Needed: the horizontal member across the front of a machine guard, below its doors, 40 a year. Positions are x from the machine's centreline and heights from the floor, in mm.

- It joins two corner posts whose inner faces are at x ±590.
- A door mullion, 30 square, stands on it at x 323, with its foot at height 1,120. Door and control column together bring up to 15 kg down there.
- A sheet panel is welded under it at height 1,090.
- A feeder controller of 0.55 kg hangs in front. Its two upper M4 screws are at x -473 and -447, height 1,105.
- The doors above close with small gaps, so visible sag is not allowed.
- Washed with water and detergent.

Foot and panel edge leave a 30 mm band, which a 30 x 30 x 2 mm tube fills flush with the mullion. It is stainless 304, sawn to 1,180 mm to fit between the posts.

I check sag as if the ends were free to turn. With 150 N at 267 mm from one end and I = 28,000 mm⁴, the rail drops 150 x 267² x 913²/(3 x 193,000 x 28,000 x 1,180) = 0.47 mm at the mullion. The stress there is 150 x 267 x 913/1,180/1,865 = 17 MPa. Welded ends make it stiffer still.

The controller's screws need threads that a 2 mm wall can't give. Two 6 mm holes in the front wall, at mid-height, take M4 rivet nuts. The other faces stay whole.

CAD program (FreeCAD, mm):

```python
"""Front mid rail. The origin is on the tube's axis, at the machine's centreline and 1,105 above the floor; the front faces -y."""

import FreeCAD as App
import Part
from FreeCAD import Vector

SIDE = 1240
BASE_TUBE = 60
TUBE_WALL = 2
RIVET_NUT = (6, 8)
GUARD_TUBE = 30
GUARD_SPAN = SIDE - 2 * GUARD_TUBE
BOWL_CONTROL_AT = (-460, 1010)
BOWL_CONTROL_SCREWS = (26, 190)

FRONT = Vector(0, -1, 0)


def holes(shape, d, places, depth):
    return shape.cut([Part.makeCylinder(d / 2, depth, place, -FRONT) for place in places])


def rounded_bar(size, radius, length):
    """A square bar along x, centred on the origin, with its long edges rounded."""
    bar = Part.makeBox(length, size, size, Vector(-length / 2, -size / 2, -size / 2))
    return bar.makeFillet(radius, [e for e in bar.Edges if abs(e.Length - length) < 1e-6])


def tube_radius(size):
    return 4 if size == BASE_TUBE else 3


def make_top_beam():
    radius = tube_radius(GUARD_TUBE)
    outside = rounded_bar(GUARD_TUBE, radius, GUARD_SPAN)
    inside = rounded_bar(GUARD_TUBE - 2 * TUBE_WALL, radius - TUBE_WALL, GUARD_SPAN)
    return outside.cut(inside)


rail = make_top_beam()
rail = holes(rail, RIVET_NUT[0], [Vector(BOWL_CONTROL_AT[0] + s * BOWL_CONTROL_SCREWS[0] / 2, -GUARD_TUBE / 2, 0) for s in (-1, 1)], 2 * TUBE_WALL)

result = rail
Part.show(result)
```
